We need the wheel that takes the drive from a small servo's motor. The motor pinion is steel: 9 teeth, module 0.3, 20° pressure angle, profile shift +0.4, teeth thinned by 0.01 mm. It turns at up to 18,000 rpm and gives 7.7 mN m at stall. Centre distance is 8.1 mm, the ratio 5:1, and the mesh should have 0.06 mm of backlash.

The wheel passes its torque to an 11-tooth steel pinion on the same axis, module 0.3, 20° pressure angle, shift +0.4, teeth also thinned by 0.01 mm. That pinion ends in a stub of the same teeth cut down to 3.5 mm outside, which enters from above; its length will follow your wheel.

Taking the wheel's underside as zero, the next gear begins at 1.45 mm. At assembly the wheel drops past a fixed boss 3.8 mm across, 9.15 mm from its axis. Greased, indoors; 30,000 a year.

Five to one on nine teeth makes 45 teeth. The pinion's shift is answered with -0.4 on the wheel, which keeps the 8.1 mm centres. The tips then measure 13.86 mm, and the wheel passes the boss with 9.15 - 1.9 - 6.93 = 0.32 mm to spare.

The tooth load at stall is only 7.7 / 1.35 = 5.7 N, so a width of 1 mm is enough and leaves 0.45 mm below the next gear. Tempered 42CrMo4 carries this without case-hardening. The wheel is turned and then hobbed, which suits a true involute at this speed.

The centre is a toothed hole that copies the pinion's stub, 0.01 mm tight on the outside diameter and 0.005 mm on the thickness of each tooth. It is broached right through before the wheel is hobbed. Torque passes through teeth and does not depend on the press fit. A countersink on the upper side, 3.7 mm at its mouth, leads the stub in. Thinning the wheel's teeth by 0.05 mm supplies the rest of the backlash.

The part in CadQuery (millimetres):

```python
"""First wheel."""

import math
import cadquery as cq

MESH_1 = (0.3, 9, 45, 1.0, 0.4, 0.06)  # motor to first gear, whose wheel drops in past the fixed boss
MESH_2 = (0.3, 11, 50, 1.5, 0.4, 0.03)  # first to second gear
PRESSURE_ANGLE = 20
PINION_BACKLASH = 0.01  # the rest comes off the wheel's teeth
FIRST_STUB_D = 3.5
PRESS = 0.01  # interference of the stubs, whose teeth carry the torque; it closes the pinion's bore, which is honed after pressing
STUB_MOUTH = 0.2


def tan(degrees):
    return math.tan(math.radians(degrees))


def tip_d(module, teeth, shift):
    return module * (teeth + 2 + 2 * shift)


def root_d(module, teeth, shift):
    return module * (teeth - 2.5 + 2 * shift)


def pinion_of(mesh):
    return mesh[0], mesh[1], mesh[4], PINION_BACKLASH


def wheel_of(mesh):
    return mesh[0], mesh[2], -mesh[4], round(mesh[5] - PINION_BACKLASH, 2)


def teeth_outline(module, teeth, shift, backlash, outside=None):
    """Involute teeth, the first of them centred on +x."""
    angle = PRESSURE_ANGLE
    base_r = module * teeth / 2 * math.cos(math.radians(angle))
    root_r, tip_r = root_d(module, teeth, shift) / 2, (outside or tip_d(module, teeth, shift)) / 2
    start_r = max(root_r, base_r)

    def flank(r, side, tooth=0):
        pressure = math.acos(base_r / max(r, base_r))
        half = (math.pi / 2 + 2 * shift * tan(angle) - backlash / module) / teeth + tan(angle) - math.radians(angle) - math.tan(pressure) + pressure
        turn = 2 * math.pi * tooth / teeth + side * half
        return r * math.cos(turn), r * math.sin(turn)

    radii = [start_r + (tip_r - start_r) * share for share in (0, 0.15, 0.4, 0.7, 1)]
    outline = cq.Workplane("XY").moveTo(*flank(root_r, -1))
    for k in range(teeth):
        if start_r > root_r:
            outline = outline.lineTo(*flank(start_r, -1, k))
        outline = (
            outline.spline([flank(r, -1, k) for r in radii[1:]], includeCurrent=True)
            .threePointArc(flank(tip_r, 0, k), flank(tip_r, 1, k))
            .spline([flank(r, 1, k) for r in radii[-2::-1]], includeCurrent=True)
        )
        if start_r > root_r:
            outline = outline.lineTo(*flank(root_r, 1, k))
        outline = outline.threePointArc(flank(root_r, 0, k + 0.5), flank(root_r, -1, k + 1))
    return outline.close()


def stub_hole(mesh, stub_d):
    return teeth_outline(*pinion_of(mesh)[:3], PINION_BACKLASH + PRESS / 2, stub_d - PRESS)


def stub_mouth(stub_d, z, way):
    """The countersink, from height z that way, which leads a stub's teeth into their wheel."""
    r = (stub_d + STUB_MOUTH) / 2
    return (
        cq.Workplane("XZ")
        .polyline([(0, z), (r, z), (0, z + way * r)])
        .close()
        .revolve(360, (0, 0), (0, 1))
    )


result = (
    teeth_outline(*wheel_of(MESH_1))
    .extrude(MESH_1[3])
    .cut(stub_hole(MESH_2, FIRST_STUB_D).extrude(MESH_1[3]))
    .cut(stub_mouth(FIRST_STUB_D, MESH_1[3], -1))
)
```
